- Job: keep a motor's lead screw from turning, so that it travels instead, and carry the magnet that marks its home position.
- Screw end: 3 mm across, with a flat (2.5 mm over the flat) along its last 3.5 mm.
- Magnet: 3 mm across and 3 mm long, directly beyond the screw's end.
- It slides in a straight channel, 5.8 mm wide and 25 mm long, whose floor is 2.9 mm behind the screw's axis. The front is open; a circuit board lies 4 mm in front of the axis.
- Travel is 18.5 mm, limited at both ends by this part meeting the channel's end walls.
- Thrust 20 N; torque about 8 N mm.
- Glass-filled PBT channel, no lubrication. Indoors, in a closed handle.
- 10,000 a year.

Channel less travel leaves 25 - 18.5 = 6.5 mm of length, which is just what screw end and magnet need. Acetal slides dry on the channel, and a moulding this small is quick to make.

The outside is a 5.4 mm square with 0.8 mm corners, so it has at least 0.2 mm of play a side. Bearing near opposite corners, about 3.8 mm apart, it meets the 8 N mm with some 2 N at each.

One bore serves both guests. It is 3.06 mm wide, and three small ribs stand 0.1 mm into the shaft's outline and are crushed as screw and magnet are pressed in. That holds them without glue and forgives the tolerance of a bought magnet. Over the first 3.5 mm the bore has a flat that meets the screw's own, so torque doesn't rest on the ribs. The shoulder where the screw's own flat begins stops on it, which sets how deep the screw goes.

The part in CadQuery (millimetres):

```python
"""Screw flag."""

import cadquery as cq

DRAFT = 0.6
LEAD_D = 3
LEAD_FLAT = 2.5
FLAG_SIDE = 5.4
FLAG_GRIP = 3.5
MAGNET, RIB_R, CRUSH = 3, 0.4, 0.1
FLAG_LENGTH = FLAG_GRIP + MAGNET


def across(y):
    """The plane square to the screw's axis at y, facing the magnet's end."""
    return cq.Plane(origin=(0, y, 0), xDir=(1, 0, 0), normal=(0, 1, 0))


def ribbed_bore(d, length):
    """A seat for a shaft. Three ribs stand into the shaft, and are crushed by it."""
    ribs = (
        cq.Workplane(across(0))
        .polarArray(d / 2 + RIB_R - CRUSH, -90, 360, 3)
        .circle(RIB_R)
        .extrude(length)
    )
    return cq.Workplane(across(0)).circle(d / 2 + 0.03).extrude(length).cut(ribs)


outline = cq.Sketch().rect(FLAG_SIDE, FLAG_SIDE).vertices().fillet(0.8)
part = (
    cq.Workplane(across(0))
    .placeSketch(outline)
    .extrude(FLAG_LENGTH, taper=DRAFT)
    .cut(ribbed_bore(LEAD_D, FLAG_LENGTH))
)

# the screw's flat; the magnet fills the rest of the bore
v0, v1 = LEAD_FLAT - LEAD_D / 2 + 0.03, LEAD_D / 2 + 0.3
flat = (
    cq.Workplane(across(0))
    .center(0, (v0 + v1) / 2)
    .rect(LEAD_D, v1 - v0)
    .extrude(FLAG_GRIP)
)

result = part.union(flat)
```
